- Purpose: the pivot between the two legs of a caliper. The legs stand edge to edge and rock on it, pressed together by a spring.
- Legs: 2.9 mm thick, ground. Each has a round seat of 5 mm diameter centred on the pivot axis, and its inner edge lies 1 mm from that axis. From 1.3 mm above the axis upward, that edge slopes away at 38.5° to the leg's length, which leaves the legs room to rock.
- Motion: each leg turns 31.6°, by hand, a few times an hour.
- Load: the legs press on it from both sides with about 300 N in use, and 700 N when the adjustment is forced.
- It must also hold both legs in one plane. Their tips are 300 mm away and should meet within 0.3 mm sideways.
- Room: a spring passes nearby, so stay within 6 mm of the axis.
- Dust and oil; 2,000 a year.

A spool does both jobs: its waist carries the load and its flanges guide the legs. The waist is 4.95 mm in diameter, 0.05 mm under the seats so that they can rock. Each seat is only part of a circle, 4.3 mm from end to end, and bears on 2.3 mm of the waist's length, so at 700 N the pressure is 700 / (4.3 × 2.3) = 71 MPa, which hardened C45 carries with little wear.

The flanges are 9 mm across, which gives each leg a guiding face about 8 mm long. Flanges 2.92 mm apart would leave 0.02 mm of play, and that still lets a tip 300 mm away wander 300 × 0.02 / 8 = 0.75 mm to either side. The two tips could then miss each other by 1.5 mm against the 0.3 mm allowed, and setting the tips by hand cannot remove the play. The tips allow a play of 0.3 × 8 / (2 × 300) = 0.004 mm at most, too little to grind every spool and leg to. The finished spools are therefore measured between the flanges and sorted in steps of 0.001 mm, and each is matched to two legs of one step, with 0.001 to 0.003 mm of play. The two tips can then miss each other by 2 × 300 × 0.003 / 8 = 0.23 mm at most. The model shows the gap for legs of exactly 2.9 mm, 2.903 mm.

The leg's designer is asked to have the polished legs freed of burrs, measured beside the seat and sorted by thickness in the same steps of 0.001 mm.

So little play risks binding the legs, so they are wiped clean and oiled, and must swing freely by hand before the spring goes on. Dust remains a risk: it wears the guiding faces, and 0.004 - 0.003 = 0.001 mm of wear can use up what the tips allow. How soon that happens is not known. The spool is not fastened to the legs, so with the spring off a worn one can be changed for one with a smaller gap.

The spool is turned, hardened, and then ground in the waist and on the inner faces of the flanges, since hardening moves the faces by more than the play allowed. A grinding wheel cannot leave a square corner between waist and flange, and a rounded corner would hold the legs off the waist. A relief 0.2 mm deep is therefore cut slantwise into both corners, 0.3 mm along the waist and 0.3 mm up the flange's face. The legs then bear on 2.9 - 2 × 0.3 = 2.3 mm of the waist's length. The flanges are 1.1 mm thick at the rim, and their outer faces rise 0.4 mm to a shallow cone.

CAD program (CadQuery, mm):

```python
"""Fulcrum roller."""

import cadquery as cq

LEG_T = 2.9
FLANGE_D, FLANGE_T, FLANGE_CONE = 9, 1.1, 0.4
SEAT_D = 5
PLAY = 0.05  # running fits
SIDE_PLAY = 0.003  # at most: each spool is matched to a pair of legs
WAIST_D, WAIST_L = SEAT_D - PLAY, LEG_T + SIDE_PLAY
RELIEF_W, RELIEF_DEPTH = 0.3, 0.2  # room for the corner of the grinding wheel
waist, rim = WAIST_L / 2, WAIST_L / 2 + FLANGE_T
roller = (
    cq.Workplane("XZ")
    .polyline([
        (0, -rim - FLANGE_CONE), (FLANGE_D / 2, -rim), (FLANGE_D / 2, -waist),
        # reliefs, cut slantwise into both corners
        (WAIST_D / 2 + RELIEF_W, -waist), (WAIST_D / 2 + RELIEF_W - RELIEF_DEPTH, -waist - RELIEF_DEPTH),
        (WAIST_D / 2 - RELIEF_DEPTH, -waist + RELIEF_W - RELIEF_DEPTH), (WAIST_D / 2, -waist + RELIEF_W),
        (WAIST_D / 2, waist - RELIEF_W), (WAIST_D / 2 - RELIEF_DEPTH, waist - RELIEF_W + RELIEF_DEPTH),
        (WAIST_D / 2 + RELIEF_W - RELIEF_DEPTH, waist + RELIEF_DEPTH), (WAIST_D / 2 + RELIEF_W, waist),
        (FLANGE_D / 2, waist), (FLANGE_D / 2, rim), (0, rim + FLANGE_CONE),
    ])
    .close()
    .revolve(360, (0, 0, 0), (0, 1, 0))
)

result = roller
```
